- One half of the hollow lance that hangs a spray atomizer under a drone's rotor. A second half closes it on the plane through both axes below.
- Datum: lower end of a fixed stem on the rotor's axis.
- Stem: 20 mm outside, 14 inside; knurled from 17 to 34 mm above the datum, with a groove 1 mm deep from 7 to 10 mm. The rotor's hub turns from 50.5 mm up, and its screws' heads, 36 mm or more from the axis, from 48 mm up.
- Atomizer motor: 32 mm across, 40 high, upright, its axis 84 mm to one side and its foot 181.6 mm below the datum. A 6 mm liquid pipe runs along it, 20.6 mm from its axis toward the stem, and ends 3 mm below its foot.
- Spray discs of 78 mm turn from 4 mm below the motor's foot. Above them an 8 mm collar turns on the motor's shaft, from 1 to 4 mm below the foot.
- A 9 mm hose and a 4.5 mm lead come down the stem.
- Load: 0.22 N m, about 0.2 kg, three times its weight on landing.
- Wet with pesticide.
- Number: 40,000 a year.

Hose, lead and motor have to be laid in from the side, because the lance bends twice. Splitting it lengthwise allows that, and each half can then leave its mould without side cores. For that, the motor's two upper ribs are cut off beside the liquid pipe, 23 mm from the motor's axis toward the stem. Full ribs would reach 24.5 mm, and their tips would hook 1.2 mm over the hollow behind them.

It is moulded in PA6-GF30 with 2.5 mm walls. The slanting part is 25 mm outside, so 20 mm is left for hose and lead. Three ribs clamp the knurl against turning. A fourth enters the groove and carries the weight, so the lance can't slip off. Four more hold the motor's case, and a pocket clears the liquid pipe. That pocket ends 24 mm from the motor's axis, which clears the pipe by 0.4 mm and leaves 1.8 mm of the housing's wall near the motor's foot. At 25 mm, only 0.8 mm would be left.

The half stops 0.35 mm short of the joint plane, so the five M3 screws squeeze stem and motor first. This half has hexagonal pockets that keep the nuts from turning. At the bottom a rim 84 mm across covers the 78 mm discs. The top ends 4 mm below the hub.

CAD program (build123d, mm):

```python
"""Lance shell. The origin is on the stem's axis, 185.5 mm above the stem's lower end; z points up, and the atomizer lies toward -x."""

import math
from functools import cache
from build123d import *

X, Y, Z = Vector(1, 0, 0), Vector(0, 1, 0), Vector(0, 0, 1)
CLEAR = {2.9: 3.3, 3: 3.4, 3.5: 4, 4: 4.5, 5: 5.5, 6: 6.6, 8: 8.4}
DRAFT = 1
WALL = 2.5
SLIT = 0.7
MOTOR_FACE = 46
BEARING_W = 7
BEARING_Z = (38, 70.5)
BEARING_TOP = BEARING_Z[1] + BEARING_W
LANCE_TOP, LANCE_KNEE, ATOMIZER_X, ATOMIZER_TOP, ATOMIZER_FOOT = -139, -228, -84, -298, -370
STEM_D = 20
STEM_GROOVE = 52
LANCE_SCREWS = [(-14.3, -160), (14.3, -160), (ATOMIZER_X - 13, -320), (ATOMIZER_X - 20.6, -341.8), (ATOMIZER_X + 29.4, -341.8)]
SPRAY_MOTOR_D = 32
SPRAY_MOTOR_H = 40
SPRAY_MOTOR_Z = ATOMIZER_FOOT + 2.9
FEED_R = 20.6
FEED_PIPE_D = 6
SPRAY_COLLAR_D = 8  # the collar on the motor's shaft that the spray discs are clamped against


def at_y(y):
    """The sketch plane with coordinates x, z."""
    return Plane.XZ.offset(-y)


def at_z(z):
    return Plane.XY.offset(z)


def polar(r, angle):
    return r * math.cos(math.radians(angle)), r * math.sin(math.radians(angle))


def spot(frame, *point):
    """A point of that frame, in the frame's parent."""
    return (frame * Pos(*point)).position


def way(frame, direction):
    return spot(frame, direction) - frame.position


def outline(corners, on=Plane.XY):
    """A sketch through corners (u, v) or (u, v, radius)."""
    points, arcs, ends = [Vector(c[0], c[1]) for c in corners], [], []
    for k, (here, corner) in enumerate(zip(points, corners)):
        r = corner[2] if len(corner) > 2 else 0
        back, ahead = (points[k - 1] - here).normalized(), (points[(k + 1) % len(points)] - here).normalized()
        half = math.radians(back.get_angle(ahead)) / 2
        ends.append((here + back * (r / math.tan(half)), here + ahead * (r / math.tan(half))))
        if r:
            arcs.append(Edge.make_three_point_arc(ends[k][0], here + (back + ahead).normalized() * (r / math.sin(half) - r), ends[k][1]))
    lines = [Edge.make_line(a[1], b[0]) for a, b in zip(ends, ends[1:] + ends[:1])]
    return on * Face(Wire(lines + arcs))


def oblong(u0, u1, v0, v1, r=0, on=Plane.XY):
    return outline([(u0, v0, r), (u1, v0, r), (u1, v1, r), (u0, v1, r)], on)


def disc(d, u=0, v=0, on=Plane.XY):
    return on * (Pos(u, v) * Face(Wire.make_circle(d / 2)))


def hexagon(across, z):
    return outline([polar(across / math.sqrt(3), a) for a in range(0, 360, 60)], at_z(z))


def pad(sketches, reach, draft=0, mode=Mode.ADD):
    """Extrudes sketches along the vector reach, narrowing by the draft."""
    faces = [f if f.normal_at().dot(reach) > 0 else -f for f in (sketches if isinstance(sketches, list) else [sketches])]
    return extrude(faces, reach.length, taper=draft, mode=mode)


def pocket(sketches, reach, draft=0):
    pad(sketches, reach, draft, Mode.SUBTRACT)


def prism(sketches, reach, draft=0):
    """An extrusion that is a tool body only."""
    return pad(sketches, reach, draft, Mode.PRIVATE)


def turn(corners, place=Location(), mode=Mode.ADD):
    """Revolves a profile of (radius, height) corners about the z axis of place."""
    return revolve(place * outline(corners, Plane.XZ), Axis(place.position, way(place, Z)), mode=mode)


def ring(inside, outside, z0, z1, place=Location(), mode=Mode.ADD):
    return turn([(inside / 2, z0), (outside / 2, z0), (outside / 2, z1), (inside / 2, z1)], place, mode)


def mirrored(piece, plane=Plane.YZ):
    with BuildPart() as other:
        mirror(piece, plane)
    return other.part


ATOMIZER = Pos(ATOMIZER_X, 0, 0) * Rot(0, 0, -90)
LANCE_FOOT = Vector(ATOMIZER_X + 17, 0, ATOMIZER_TOP - 22)
STEM_FOOT = -MOTOR_FACE - BEARING_TOP


def lance_body(i=0):
    """Socket, slanting tube and atomizer housing; i is the wall that is taken off."""
    knee = Vector(0, 0, LANCE_KNEE)
    slant = Plane(knee, x_dir=-Y, z_dir=LANCE_FOOT - knee).location
    upright = Rot(0, 0, -90)
    with BuildPart(mode=Mode.PRIVATE) as body:
        turn([(0, LANCE_TOP + 0.5 - i), (15 - i, LANCE_TOP - i), (19 - i, LANCE_TOP - 8), (19 - i, -184), (14 - i, -204), (14 - i, LANCE_KNEE - 14 + i, 13.5 - i), (0, LANCE_KNEE - 14 + i)], upright)
        ring(0, 25 - 2 * i, 0, (LANCE_FOOT - knee).length, slant)
        skirt = [(26 - i, ATOMIZER_FOOT + i + 0.6), (0, ATOMIZER_FOOT + i)] if i else [(26, ATOMIZER_FOOT + 4.6, 2), (42, ATOMIZER_FOOT + 3.4), (42, ATOMIZER_FOOT + 0.9), (0, ATOMIZER_FOOT)]
        turn([(0, ATOMIZER_TOP + 0.5 - i), (17 - 0.6 * i, ATOMIZER_TOP - i), (26 - i, ATOMIZER_TOP - 18), *skirt], ATOMIZER)
        turn([(0, -318 - i), (10 - i, -319 - i, 4 - i), (10 - i, -354 + i, 4 - i), (0, -355 + i)], Pos(24, 0, 0) * ATOMIZER)
    return body.part


def lance_rib(inside, outside, z, place, mode=Mode.ADD):
    return turn([(inside / 2, z - 1.1), (outside / 2, z - 1.4), (outside / 2, z + 1.4), (inside / 2, z + 1.1)], place, mode)


def lance_seats(side):
    """Where the screws' heads (1) and the nuts (-1) bear."""
    return [Plane((x, 4 * side, z), x_dir=X, z_dir=Y * side).location for x, z in LANCE_SCREWS]


def lance_half(well):
    """The halves clamp the stem and the atomizer's motor between their ribs."""
    motor_foot = SPRAY_MOTOR_Z
    with BuildPart() as half:
        add(lance_body())
        add(lance_body(WALL), mode=Mode.SUBTRACT)
        lance_rib(STEM_D - 2, 35, STEM_FOOT - STEM_GROOVE - 1.5, Rot(0, 0, -90))
        for z in (-154, -160, -166):
            lance_rib(STEM_D, 35, z, Rot(0, 0, -90))
        for z in (motor_foot + 6, motor_foot + 12):
            lance_rib(SPRAY_MOTOR_D, 49, z, ATOMIZER)
        for z in (motor_foot + 18, motor_foot + 34):  # cut off beside the liquid pipe, so that no tip hooks over the hollow there
            add(lance_rib(SPRAY_MOTOR_D, 49, z, ATOMIZER, Mode.PRIVATE).split(Plane.YZ.offset(ATOMIZER_X + 23), Keep.BOTTOM))
        add(prism([disc(8.4, x, z, at_y(0)) for x, z in LANCE_SCREWS], Y * 30, -DRAFT) & lance_body(1))
        ring(0, STEM_D, LANCE_TOP - 5, LANCE_TOP + 5, Rot(0, 0, -90), Mode.SUBTRACT)
        ring(0, SPRAY_COLLAR_D + 1.5, ATOMIZER_FOOT - 1, motor_foot + 1, ATOMIZER, Mode.SUBTRACT)
        ring(0, FEED_PIPE_D + 0.4, ATOMIZER_FOOT - 1, motor_foot + 2, Pos(FEED_R, 0, 0) * ATOMIZER, Mode.SUBTRACT)
        split(bisect_by=at_y(SLIT / 2), keep=Keep.BOTTOM)
        pocket(oblong(ATOMIZER_X + 10, ATOMIZER_X + 24, -5, 5, 2, at_z(motor_foot + 1)), Z * SPRAY_MOTOR_H)  # clears the liquid pipe by 0.4
        pocket([seat * well for seat in lance_seats(1)], Y * 30, -0.55)
        pocket([disc(CLEAR[3], x, z, at_y(0)) for x, z in LANCE_SCREWS], Y * 5, -0.6)
    return half.part


@cache
def make_lance_shell():
    return mirrored(lance_half(hexagon(5.7, 0)), Plane.XZ)


result = make_lance_shell()
```
